- Closes the electronics end of a collaborative robot's joint. People may touch or bump it, and it comes off for service.
- Datum: joint axis, with z 0 at the tops of four M3 threaded posts; these stand 48 from the axis at 45°, 135°, 225° and 315°. Millimetres.
- The posts, not the seal, are to carry the lid.
- Housing: a barrel 118 across. Its rim plane crosses the axis at z -15.6 and rises by 20° toward +x.
- A foam gasket on that rim needs a gap of 1.35, square to the rim.
- Motor leads arch up to z 3.5 near the axis line y, out to 50 from the axis.
- 150 a year.

A slanted rim, a tapered skirt and four inner bosses make an awkward shape to machine, and 150 a year don't pay for a mould. Sintered PA12 gives it in one piece.

The bosses land on the posts at z 0, while the rim stays 1.35 off the housing. Tightening the screws therefore can't crush the gasket.

Walls are 2.5 thick. The ceiling is 4.9 above the posts at the axis, which clears the leads by about 1. The top leans 4°, the same way as the rim, and its edge is rounded by 5 for hands. A bead 2.5 high and 119 across stiffens the rim, which bears on the gasket.

The bosses are 15.4 across and grow out of the wall. Each leaves 2 under the screw's head, which sits in a 6.2 pocket below the surface, so nothing catches a sleeve.

The model, in FreeCAD:

```python
"""Large lid. The posts' tops, the brief's z 0, lie at z 122.1 here; axis and directions are the same."""

import math
import FreeCAD as App
import Part
from FreeCAD import Vector

RIM_SLANT, LID_SLANT = 20, 4
GASKET_GAP = 1.35
BOARD_T = 1.6
END_PLATE_T = 1.5
PLATE_POST, LID_POST, LID_FLOOR = 12, 6, 2
r, rim_z, top = 59, 106.5, 129.5
lid_wall, lid_taper, lid_edge = 2.5, 3, 5
board_z = 101
post_r, post_angles = 48, (45, 135, 225, 315)
plate_z = board_z + BOARD_T + PLATE_POST
CLEAR = {3: 3.4}


def rod(d, z0, z1):
    return Part.makeCylinder(d / 2, z1 - z0, Vector(0, 0, z0))


def post_rods(d, z0, z1):
    """A rod on the axis of each post."""
    at_x = rod(d, z0, z1).translated(Vector(post_r, 0, 0))
    return [at_x.rotated(Vector(0, 0, 0), Vector(0, 0, 1), angle) for angle in post_angles]


def slanted(z, angle, offset=0):
    """The plane through height z on the axis that rises by angle toward +x, moved by offset along its normal."""
    plane = App.Placement(Vector(0, 0, z), App.Rotation(Vector(0, 1, 0), -angle))
    return plane * App.Placement(Vector(0, 0, offset), App.Rotation())


def above(plane):
    return Part.makeBox(300, 300, 150, Vector(-150, -150, 0)).transformed(plane.toMatrix())


def below(plane):
    return Part.makeBox(300, 300, 150, Vector(-150, -150, -150)).transformed(plane.toMatrix())


def lid_body(inset):
    low = rim_z - r * math.tan(math.radians(RIM_SLANT)) - 2
    body = Part.makeCone(r - 0.3 - inset, r - 0.3 - lid_taper - inset, top + 6 - low)
    body.rotate(Vector(0, 0, 0), Vector(0, 0, 1), 180)
    body.translate(Vector(0, 0, low))
    body = body.cut(above(slanted(top, LID_SLANT, -inset))).Solids[0]
    top_face = max(body.Faces, key=lambda f: f.CenterOfMass.z)
    return body.makeFillet(lid_edge - inset, top_face.Edges)


# The height of the posts' tops, on which the lid stands.
seat = plate_z + END_PLATE_T + LID_POST

room = lid_body(lid_wall)
for boss in post_rods(2 * (r - post_r) - 6.6, seat, top + 10):
    room = room.cut(boss)  # the screws' bosses grow out of the wall

lid = rod(2 * r + 1, rim_z - r, top + r)
lid = lid.cut(above(slanted(rim_z, RIM_SLANT, GASKET_GAP + 2.5)))  # the bead round the rim
lid = lid.fuse(lid_body(0))
lid = lid.cut(room)
lid = lid.cut(below(slanted(rim_z, RIM_SLANT, GASKET_GAP)))
for hole in post_rods(CLEAR[3], seat, top + 5):
    lid = lid.cut(hole)
for hole in post_rods(6.2, seat + LID_FLOOR, top + 5):
    lid = lid.cut(hole)

result = lid.Solids[0]
Part.show(result)
```
